An artificial hand plugs into a forearm through a bought quick-disconnect lock, and this part joins the two. Take the lock's top face as datum. The lock has a 16 mm centring recess, four M3 threads at ±9 mm in both directions, and a ring of balls 4 mm below that face. The forearm's socket surrounds the part with a 36 mm bore from 1.2 to 14.8 mm up, and its rim ends at 15.3 mm. A 42 mm block sits on top and must turn clear of that rim. A contact jack, 15 mm across and 10 mm long, has to be held on the axis, and an 11 mm plug reaches it from below. Someone may lean on the hand with 400 N, 107 mm above the datum. The hand is turned daily; 500 are needed a year.

If the lock alone took the lean, its short ring of balls would carry the whole tilt. So I give the stub a collar that runs in the mouth of the socket, 17 mm above the balls. It then bears about 400 × 111 / 17 = 2.6 kN, or 22 MPa on the 3.3 mm that lies in the bore.

The collar is 35.92 mm across, for 0.08 mm of play. Below it the neck drops to 31 mm, so nothing else rubs. The top stands 0.3 mm above the rim, which keeps the block clear.

It is turned in 7075, with collar and pilot in one chucking so that they run true to each other. Nickel plating keeps bare aluminium off the socket's bore. Inside, a ledge stops the jack, and a 12 mm bore lets the plug past. Four 3.4 mm holes let the hand's own screws clamp everything to the lock.

CAD program (CadQuery, mm):

```python
"""Wrist stub. Z = 0 lies 14 mm above the lock's top face. Four screws clamp it between the block on top and the coupling's lock. Its collar runs in the socket's mouth and shares the hand's tilt with the lock."""

import cadquery as cq

CLEAR = {1.6: 1.8, 2: 2.2, 2.5: 2.7, 3: 3.4}
LEAD_IN = 0.3
SOCKET_BORE = 18
SOCKET_END = -14
STUB_PLAY, STUB_BORE, STUB_TOP, STUB_COLLAR, STUB_NECK, STUB_PILOT, STUB_SCREW = 0.08, 7.5, 1.6, -2.5, 15.5, (8, 1), 9
PILOT_PLAY = 0.02
JACK_SEAT = -10
CONTACT_ROOM = 12

STUB_R, STUB_END, PILOT_R = SOCKET_BORE - STUB_PLAY / 2, SOCKET_END - STUB_PILOT[1], STUB_PILOT[0] - PILOT_PLAY / 2
STUB_OUTSIDE = [(PILOT_R - LEAD_IN, STUB_END), (PILOT_R, STUB_END + LEAD_IN), (PILOT_R, SOCKET_END), (STUB_NECK, SOCKET_END), (STUB_NECK, STUB_COLLAR - 1.5),
                (STUB_R, STUB_COLLAR), (STUB_R, STUB_TOP - LEAD_IN), (STUB_R - LEAD_IN, STUB_TOP)]
STUB_INSIDE = [(STUB_BORE + LEAD_IN, STUB_TOP), (STUB_BORE, STUB_TOP - LEAD_IN), (STUB_BORE, JACK_SEAT), (CONTACT_ROOM / 2, JACK_SEAT), (CONTACT_ROOM / 2, STUB_END)]

stub = (
    cq.Workplane("XZ")
    .polyline(STUB_OUTSIDE + STUB_INSIDE)
    .close()
    .revolve(360, (0, 0), (0, 1))
    .faces(">Z")
    .workplane(origin=(0, 0, 0))
    .rarray(2 * STUB_SCREW, 2 * STUB_SCREW, 2, 2)
    .hole(CLEAR[3])
)

result = stub
```
